Design the closure for the unused end of a vacuum header. The port has a G3/8 female thread reaching 15 mm below its end face. At the face it starts with a counterbore 17.5 mm across and 3.2 mm deep, opened to 18.4 mm at the mouth, and the face itself is 22 mm across. An FKM O-ring of 14 mm inside diameter and 2 mm cord makes the seal. The closure comes out often, so that the header can be brushed, and it may change places with the hose fitting at the other end. It meets filtrate, 1 bar of vacuum and sterilising at 180 °C. 800 are needed a year.

The O-ring needs a groove of controlled depth, and the counterbore already forms its outer wall. An undercut of 14.3 mm behind the thread forms the inner one. The gap is 1.6 mm, so the 2 mm cord is squeezed by a fifth. The ring is stretched by about 2% and stays on the plug when that is unscrewed.

The undercut is 3.15 mm long, which gives the ring room to spread and also gives the threading tool its run-out. The shank is 12 mm in all and the port's thread reaches 15 mm deep, so the head always seats first. It seats steel on steel, and tightening harder does not crush the ring.

The head is a 27 mm hexagon, 6.5 mm thick, wide enough to cover the 22 mm face and to take a spanner. The piece is turned complete from 316L hexagon bar, with chamfers on the thread's start and the head.

The part in FreeCAD (millimetres):

```python
"""Blind plug."""

from math import cos, radians, sin, tan

import FreeCAD as App
import Part
from FreeCAD import Vector

PORT_D = 16.662
UNDERCUT_D = 14.3
UNDERCUT_L = 3.15
HEAD_AF, HEAD_L = 27, 6.5
SHANK_L = 12


def hexagon_outline(af, z0, z1):
    """The turned outline of a hexagon: both faces chamfered at 30 degrees."""
    face, corners = af - 1, af * 1.2
    drop = (corners - face) / 2 * tan(radians(30))
    lower = Part.makeCone(face / 2, corners / 2, drop, Vector(0, 0, z0))
    middle = Part.makeCylinder(corners / 2, z1 - z0 - 2 * drop, Vector(0, 0, z0 + drop))
    upper = Part.makeCone(corners / 2, face / 2, drop, Vector(0, 0, z1 - drop))
    return lower.multiFuse([middle, upper]).removeSplitter()


def hexagon(af, z0, z1):
    radius = af / 2 / cos(radians(30))
    points = [
        Vector(radius * cos(radians(a)), radius * sin(radians(a)), z0)
        for a in range(0, 360, 60)
    ]
    profile = Part.Face(Part.makePolygon(points + points[:1]))
    body = profile.extrude(Vector(0, 0, z1 - z0))
    return body.common(hexagon_outline(af, z0, z1))


shank = [
    Part.makeCone(PORT_D / 2 - 1, PORT_D / 2, 1, Vector(0, 0, -SHANK_L)),
    Part.makeCylinder(PORT_D / 2, SHANK_L - 1 - UNDERCUT_L, Vector(0, 0, 1 - SHANK_L)),
    Part.makeCylinder(UNDERCUT_D / 2, UNDERCUT_L, Vector(0, 0, -UNDERCUT_L)),
]

plug = hexagon(HEAD_AF, 0, HEAD_L).multiFuse(shank).removeSplitter()

result = plug
Part.show(result)
```
